Close the open top of a milled aluminium water block that cools computer chips.

Datum: centre of the cover's underside, x along the block.

- Block: 6061, 350 x 80 mm, flat on top.
- Water space below: channels 3 mm wide between 1.2 mm ribs that come up to the cover. Open headers, 12 mm long in x, lie at both ends: two at one end, and one 34 mm across at the other.
- Sixteen spring wells, 7.5 mm wide, open upward at x = ±11.5, ±76.5, ±99.5 and ±164.5, y = ±30. Springs up to 7 mm wide and screw heads 6.5 mm wide go down through the cover.
- The four corner screws have 8.5 mm heads, whose undersides are at z = 4.3.
- Glycol-water at 3 bar, proof 10 bar, with no leak and no lasting bulge.
- 3,000 a year.

The headers decide the thickness, since the ribs hold the cover everywhere else. Over a 12 mm strip held at both edges, 1 MPa bends a 1.5 mm sheet to 12² / (2 × 1.5²) = 32 MPa. Brazed and aged 6061 has about 170 MPa, so the proof pressure leaves no bulge, and the corner screw heads stay 2.8 mm clear.

It is the same alloy as the block, so both grow alike in the furnace and are aged together. Braze foil joins it to the rim and to every rib; a joint at the rim alone would leave the ribs untied.

The outline matches the block at 350 x 80 mm, and the sixteen holes match the wells at 7.5 mm, so springs and heads pass without a step. One thickness and plain holes let a laser cut it from sheet. The top is skimmed after ageing.

The part in CadQuery (millimetres):

```python
"""Cold plate cover."""

import cadquery as cq

CHIPS = 4
CHIP_PITCH = 88
SCREW_DX, SCREW_DY = 65, 60
PLATE_L, PLATE_W = 350, 80
COVER_T = 1.5
SPRING_BORE = 7.5


def spread(count, pitch):
    return [(i - (count - 1) / 2) * pitch for i in range(count)]


CHIP_XS = spread(CHIPS, CHIP_PITCH)
SCREWS = [(x + dx, y) for x in CHIP_XS for dx in spread(2, SCREW_DX) for y in spread(2, SCREW_DY)]

cover = (
    cq.Workplane("XY")
    .box(PLATE_L, PLATE_W, COVER_T, centered=(True, True, False))
    .faces(">Z")
    .workplane(origin=(0, 0, 0))
    .pushPoints(SCREWS)
    .hole(SPRING_BORE)
)

result = cover
```
